At the end of each drone arm a split pod holds two motors back to back, and this is its lower half. From the rotor axis, with x outward and depth below the pod's mid-plane, it must grip a 30 mm tube that ends at x = −39 and has a 4 mm hole at x = −62; seat a 3 mm motor plate, a 36 mm disc with 9 mm wide ears, by M2.5 screws at (−14, ±18.5) and (24, 0); meet the upper half by M2.5 screws at x = −74 and −51, y = ±18.5; and clear a 35 mm motor bell that starts 11 mm down and turns. The arm's lift reaches 50 N, the blades sweep from 38 mm down, both motors need cooling air and a way into the tube for their six 3.4 mm wires, rain must drain, and 80 halves are needed a year.

Clamping is this half's main task: tube and motor plate must be squeezed before the two halves touch. So its edge stops 0.4 mm short of the mid-plane. A tapered peg fills the tube's hole at the skin and takes out the play.

A hollow, rounded shell with nut traps suits sintered PA12, with no tool to pay for. The sleeve holds 45 mm of tube in a 3 mm wall, which the nut traps thin to about 1 mm, and the pod's skin is about 2 mm. The plate's pocket has 0.25 mm of play round the ears, and 2.8 mm of nylon lies between plate and nuts.

The motor well is 36.6 mm wide, 0.8 mm clear of the bell all round. Its wall begins 11 mm from the mid-plane, level with the bell's edge, so the motor draws air from the hollow pod at its base. Three 14 × 3 mm slots in the belly let that air in and water out.

The part in CadQuery (millimetres):

```python
"""Pod lower half, drawn upside down: z is the depth below the pod's mid-plane."""

import math
import cadquery as cq

M25_HOLE = 2.9
LEAD_IN = 0.5
ARM_D = 30
ARM_TIP = -39  # the tube's end in the pod
POD_PEG_X, PEG_D, PEG_H, PEG_TAPER = -62, 4, 2.5, 0.1  # tapered pegs seat without play in the arms' drilled holes, and keep the motors upright
POD_ROWS = [(-62, 14.5, 16.5), (-50, 16, 18.8), (-38, 19.5, 21.2), (-22, 24.5, 23.6), (-8, 26.5, 23), (6, 25.5, 20.8), (18, 21, 16.8), (27, 14.5, 11.8), (32, 8.5, 7), (34.3, 2.5, 2)]
POD_WALL, SLEEVE_D, SLEEVE_FROM, SLEEVE_TO = 2, 36, -84, -36
POD_FACET = [(-40, 16.6), (-10, 26.4)]  # the flat on each cheek
SLEEVE_SCREWS = [(x, y) for x in (-74, -51) for y in (-18.5, 18.5)]
EAR_SCREWS = [(-14, -18.5), (-14, 18.5), (24, 0)]  # these also clamp the two motor plates between the halves
POD_SCREWS = [*SLEEVE_SCREWS, *EAR_SCREWS]
POD_BOSS_D = 8.2
POD_BOSS_H = 6
POD_SEAT = 3.2
POD_NUT_AF = 5.3
POD_GAP = 0.8  # the seam, all round: printed halves need this much to close on tube and motor plates before they meet
EAR_W = 9
EAR_PLAY = 0.25
EAR_BOSS_D = 12
EAR_SEAT = 5.8
MOTOR_PLATE_T = 3
WELL_D, WELL_SKIRT = 36.6, 11  # below its skirt the well is open to the pod, and the motor draws its air there
VENT_X, VENT_YS, VENT_L, VENT_W = -29, (-4.5, 0, 4.5), 14, 3  # in the pod's belly


def arm_peg(x, z):
    """A peg that stands down from an arm's seat at height z, and has the hole's size at the tube's skin."""
    return cq.Solid.makeCone(
        PEG_D / 2 + PEG_TAPER,
        PEG_D / 2 - PEG_TAPER * PEG_H,
        PEG_H + 1,
        cq.Vector(x, 0, z + 1),
        cq.Vector(0, 0, -1),
    )


def pod_loft(rows, inset=0):
    (x0, y0), (x1, y1) = POD_FACET
    sections = [
        cq.Workplane("YZ", origin=(x, 0, 0)).ellipse(half_height, half_width, -90).val()
        for x, half_width, half_height in rows
    ]
    body = cq.Workplane(obj=cq.Solid.makeLoft(sections))
    for s in (1, -1):
        facet = cq.Plane((x0, s * y0, 0), (0, 0, 1), (y1 - y0, -s * (x1 - x0), 0))
        body = body.cut(cq.Workplane(facet).workplane(offset=inset).rect(300, 300).extrude(-100))
    return body


def motor_plate_ears(grow=0):
    ears = cq.Workplane("XY")
    width = EAR_W + 2 * grow
    for x, y in EAR_SCREWS:
        ears = ears.moveTo(0.75 * x, 0.75 * y).slot2D(
            math.hypot(x, y) / 2 + width, width, math.degrees(math.atan2(y, x))
        )
    return ears.extrude(MOTOR_PLATE_T)


def pod_half():
    """The half above the seam, with its motor well and screw bosses. The seam stays open, so that the screws squeeze the tube and the motor plates."""
    room = (
        pod_loft([(x, w - POD_WALL - 0.6, h - POD_WALL) for x, w, h in POD_ROWS[2:8]], POD_WALL)
        .intersect(cq.Workplane("YZ", origin=(ARM_TIP + POD_WALL, 0, 0)).rect(200, 200).extrude(200))
        .cut(cq.Workplane("XY", origin=(0, 0, WELL_SKIRT)).circle(WELL_D / 2 + POD_WALL).extrude(30))
        .cut(cq.Workplane("XY").pushPoints(EAR_SCREWS).cylinder(60, EAR_BOSS_D / 2))
    )
    boss = cq.Workplane("XY").cylinder(2 * POD_BOSS_H, POD_BOSS_D / 2).edges("%CIRCLE").fillet(0.9)
    pod = (
        cq.Workplane("YZ", origin=(SLEEVE_FROM, 0, 0))
        .circle(SLEEVE_D / 2)
        .extrude(SLEEVE_TO - SLEEVE_FROM)
        .faces("<X")
        .edges()
        .fillet(1)
        .union(pod_loft(POD_ROWS))
    )
    for x, y in SLEEVE_SCREWS:
        pod = pod.union(boss.translate((x, y, 0)))
    bore = (
        cq.Workplane("XY")
        .polyline([
            (SLEEVE_FROM, 0),
            (SLEEVE_FROM, ARM_D / 2 + LEAD_IN),
            (SLEEVE_FROM + LEAD_IN, ARM_D / 2),
            (ARM_TIP, ARM_D / 2),
            (ARM_TIP, ARM_D / 2 - 1.5),
            (ARM_TIP + 5, ARM_D / 2 - 1.5),
            (ARM_TIP + 5, 0),
        ])
        .close()
        .revolve(360, (0, 0, 0), (1, 0, 0))
    )
    return (
        pod.intersect(cq.Workplane("XY", origin=(0, 0, POD_GAP / 2)).rect(300, 300).extrude(100))
        .cut(room)
        .cut(bore)
        .union(arm_peg(POD_PEG_X, ARM_D / 2))
        .cut(cq.Workplane("XY").circle(WELL_D / 2).extrude(30))
        .cut(motor_plate_ears(EAR_PLAY))
        .cut(cq.Workplane("XY").pushPoints(POD_SCREWS).cylinder(20, M25_HOLE / 2))
    )


pod = pod_half()
for seat, screws in ((POD_SEAT, SLEEVE_SCREWS), (EAR_SEAT, EAR_SCREWS)):
    pod = pod.cut(
        cq.Workplane("XY", origin=(0, 0, seat))
        .pushPoints(screws)
        .polygon(6, POD_NUT_AF / math.cos(math.pi / 6))  # traps for ISO 10511 M2.5
        .extrude(30)
    )
pod = pod.cut(
    cq.Workplane("XY")
    .pushPoints([(VENT_X, y) for y in VENT_YS])
    .slot2D(VENT_L, VENT_W)  # air in for both motors, and rain out
    .extrude(30)
)

result = pod
```
